Gloved fingers focus a night vision monocular with this ring, which turns a lens barrel on a thread of 2 mm pitch. It sits on the barrel's 31.95 mm hub, against a shoulder; going rearward from that shoulder, the housing's 33.4 mm nose begins at 6 mm, and a fixed lug, 3 mm wide and reaching from 18.8 to 21.6 mm radius, lies from 19 to 21.4 mm. The barrel moves 0.9 mm forward and 1.1 mm back of this. The ring must be free on the hub until infinity has been found, then hold fast, and it must stop against the lug at both ends after at least 310° of turn. The other monocular's ring can come as near as 51 mm, axis to axis. Hands may push with 50 N. Make 4,000 a year.

Gloves need something to push, so the 39.4 mm ring carries four lobes, 9.2 mm wide and 15 long, out to 23 mm radius. Two neighbouring rings still clear by 51 − 46 = 5 mm. The ring is turned from 6061, the lobes are milled, and it is anodised.

A hub 4.3 mm long fits the barrel with a 32 mm bore. Two M2 set screws lock it once infinity is set. Behind the hub a skirt with a 36 mm bore passes over the nose with 1.3 mm to spare.

The stop is a long M3 set screw through one lobe, 20.6 mm from the axis. It stands 3.4 mm out of the rear face and overlaps the lug by 1 mm even with the barrel fully forward. The turn is 360 − 2·asin(3/20.6) = 343°. With the barrel fully back, the ring itself clears the lug by 0.4 mm.

The other three lobes have blind M3 holes, and all four carry an engraved mark.

The model, in OpenSCAD:

```openscad
// Focus ring. z runs forward from its rear face; the barrel's shoulder lies at z = FOCUS_L.

$fn = 192;
eps = 0.01;

BREAK = 0.3; // broken edges
TICK_DEEP = 0.25;
BARREL_D = 36;
HUB_BORE = 32;
FOCUS_L = 17.5;
FOCUS_D = 39.4;
SKIRT_BORE = 36;
SKIRT_L = 13.2;
FOCUS_RING = [[FOCUS_D, 0], [FOCUS_D, FOCUS_L - 1], [BARREL_D + 0.4, FOCUS_L]];
FOCUS_RING_IN = [
    [SKIRT_BORE, 0],
    [SKIRT_BORE, SKIRT_L],
    [HUB_BORE, SKIRT_L],
    [HUB_BORE, FOCUS_L - BREAK],
    [HUB_BORE + 2 * BREAK, FOCUS_L]
];
LOBES = 4;
LOBE_R = 23;
LOBE_W = 9.2;
LOBE_L = 15;
LOBE_ROOT = 2.1; // round where the cutter runs
LOBE_HOLE_R = 20.6;
LOBE_M = 3;
LOBE_TAP = 4;
LOBE_DRILL = 6;
MARK_R = 20.7;
MARK_ANGLE = 60;
PIN_SEAT_D = 4;
PIN_SEAT_Z = 11;
LOCK_Z = 15.4; // two set screws hold the ring on the barrel once infinity is found
LOCK_TURN = 25;
SET_M = 2;

// A round body from its outside and inside corners.
module turned(outside, inside) {
    corners = concat(outside, [for (i = [len(inside) - 1 : -1 : 0]) inside[i]]);
    rotate_extrude()
        polygon([for (c = corners) [c[0] / 2, c[1]]]);
}

// One lobe along +x, with its root rounds running out on the ring.
module lobe_outline() {
    root_y = LOBE_W / 2 + LOBE_ROOT;
    root_x = sqrt(pow(FOCUS_D / 2 + LOBE_ROOT, 2) - pow(root_y, 2));

    translate([0, -LOBE_W / 2])
        square([1.5 * LOBE_R, LOBE_W]);
    difference() {
        polygon([[0, 0], [root_x, -root_y], [root_x, root_y]]);
        for (side = [-1, 1])
            translate([root_x, side * root_y])
                circle(r = LOBE_ROOT);
    }
}

module lobed_body() {
    linear_extrude(LOBE_L)
        difference() {
            intersection() {
                circle(r = LOBE_R);
                for (i = [0 : LOBES - 1])
                    rotate(i * 360 / LOBES)
                        lobe_outline();
            }
            // the lobes end within the wall of the ring
            circle(d = (SKIRT_BORE + FOCUS_D) / 2);
        }
}

// index marks across the lobes
module marks() {
    wide = TICK_DEEP * tan(MARK_ANGLE / 2);
    rotate_extrude()
        polygon([
            [MARK_R + wide, LOBE_L],
            [MARK_R, LOBE_L + TICK_DEEP],
            [MARK_R - wide, LOBE_L],
            [MARK_R, LOBE_L - TICK_DEEP]
        ]);
}

// A round hole from z up through the front face.
module hole_from(z, d) {
    translate([LOBE_HOLE_R, 0, z])
        cylinder(d = d, h = FOCUS_L - z + eps);
}

module set_hole() {
    translate([FOCUS_D / 2 - 5, 0, LOCK_Z])
        rotate([0, 90, 0])
            cylinder(d = SET_M, h = 5 + eps);
}

difference() {
    union() {
        lobed_body();
        turned(FOCUS_RING, FOCUS_RING_IN);
    }

    marks();

    hole_from(-eps, LOBE_M);
    hole_from(PIN_SEAT_Z, PIN_SEAT_D);

    for (i = [1 : LOBES - 1])
        rotate(i * 360 / LOBES) {
            hole_from(LOBE_L - LOBE_TAP, LOBE_M);
            hole_from(LOBE_L - LOBE_DRILL, 2.5);
        }

    for (turn = [0, 180])
        rotate(LOCK_TURN + turn)
            set_hole();
}
```
